The height of a labelling machine is set by turning a vertical lead screw by hand. The screw hangs from a fixed shelf, and this part carries it there.

- The screw's upper end is 10 mm in diameter, with a 4 mm cross hole 10 mm above the shelf.
- A bronze washer, 10.5 x 24 x 2 mm, lies on the shelf under the part.
- The screw's spanner square begins 21 mm above the shelf and must stay free.
- Hanging load: 760 N, steady, also while the screw is turned.
- The part turns with the screw and must not work loose.
- Friction here is welcome, as it helps to hold the height.
- 60 a year, used indoors.

The load is small and the speed is that of a hand, so a plain collar on the washer does the job; a ball thrust bearing would remove friction that is wanted. I turn it from S235 bar and ream the bore to 10.05 mm, so that it slides over the screw's end.

The outside is 24 mm, the same as the washer. Inside the broken edges about 330 mm² bears on the bronze, so 760 N gives 2.3 MPa. The length is 16 mm. That puts the top 18 mm above the shelf, 3 mm short of the square, and puts the cross hole exactly at mid-length.

A 4 mm pin through collar and screw carries the load in double shear: 760 / 25 = 30 MPa. The collar's hole is reamed to 3.98 mm, so the pin is held by its press fit.

The model, in CadQuery:

```python
"""Screw collar. Hangs the screw on a plain washer, whose friction adds to the thread's and keeps the height. z = 0 is its underside, on the washer and 2 mm above the shelf."""

import cadquery as cq

DOWEL_HOLE = {d: d - 0.02 for d in (3, 4, 5, 6)}
SCREW_END = 10
SCREW_COLLAR = (24, 16)

d, length = SCREW_COLLAR
collar = (
    cq.Workplane("XY")
    .circle(d / 2)
    .circle((SCREW_END + 0.05) / 2)
    .extrude(length)
    .faces("<Z").edges(cq.selectors.RadiusNthSelector(0)).chamfer(0.3)
    .faces("<Z").edges(cq.selectors.RadiusNthSelector(-1)).chamfer(0.4)
    .faces(">Z").edges(cq.selectors.RadiusNthSelector(-1)).chamfer(1)
)
dowel_hole = (
    cq.Workplane("XZ")
    .center(0, length / 2)
    .circle(DOWEL_HOLE[4] / 2)
    .extrude(d, both=True)
)

result = collar.cut(dowel_hole)
```
